Close the rear of a small acetal damper cylinder for good, after it has been filled with oil.

- The cylinder's mouth is 6.0 mm in diameter and 0.8 mm deep, in a rear face 7.6 mm high.
- A 1.5 mm steel rod passes through the centre and slides about 4 mm; a separate seal further in keeps the oil back.
- A spring, 4.8 mm outside and 4.2 mm inside, rests on the inner side with about 1 N.
- With the damper pushed right in, a cup wall stands 1.3 mm behind the rear face on the axis. It curves closer to the sides and towards the floor, 3.8 mm below the axis. The closure may touch it there as the end of the stroke.
- Indoor use, 50,000 strokes, 2,000,000 pieces a year.

The closure has to bond to acetal, so it is moulded in acetal too and welded by a shear joint.

Its plug is 6.2 mm in diameter, 0.1 mm a side larger than the mouth, and that overlap melts as the plug is driven in. A 0.2 mm chamfer brings its tip down to 5.8 mm, so it centres itself before the weld begins. The plug is 0.8 mm long and fills the mouth.

A flange, 7.2 mm in diameter and 0.8 mm thick, lands on the rear face and sets the depth. It stays inside the cylinder's outline. On the axis it leaves 0.5 mm to the cup wall; its lower edge touches first and ends the stroke.

The hole is 1.7 mm, so the rod runs free with 0.1 mm a side and the seal alone does the sealing. The plug's flat inner face carries the spring.

The part in CadQuery (millimetres):

```python
"""End cap."""

import cadquery as cq

MOUTH_D = 6
ROD_D = 1.5
RING_T = 0.8
CAP_D = 7.2
CAP_PLUG = 0.8
WELD_GRIP = 0.2  # the plug's overlap on the mouth's diameter, which melts in the weld; also the size of its chamfer

a, b = ROD_D / 2 + 0.1, (MOUTH_D + WELD_GRIP) / 2

result = (
    cq.Workplane("XZ")
    .polyline(
        [
            (a, -CAP_PLUG),
            (b - WELD_GRIP, -CAP_PLUG),
            (b, WELD_GRIP - CAP_PLUG),
            (b, 0),
            (CAP_D / 2, 0),
            (CAP_D / 2, RING_T),
            (a, RING_T),
        ]
    )
    .close()
    .revolve(360, (0, 0, 0), (0, 1, 0))
)
```
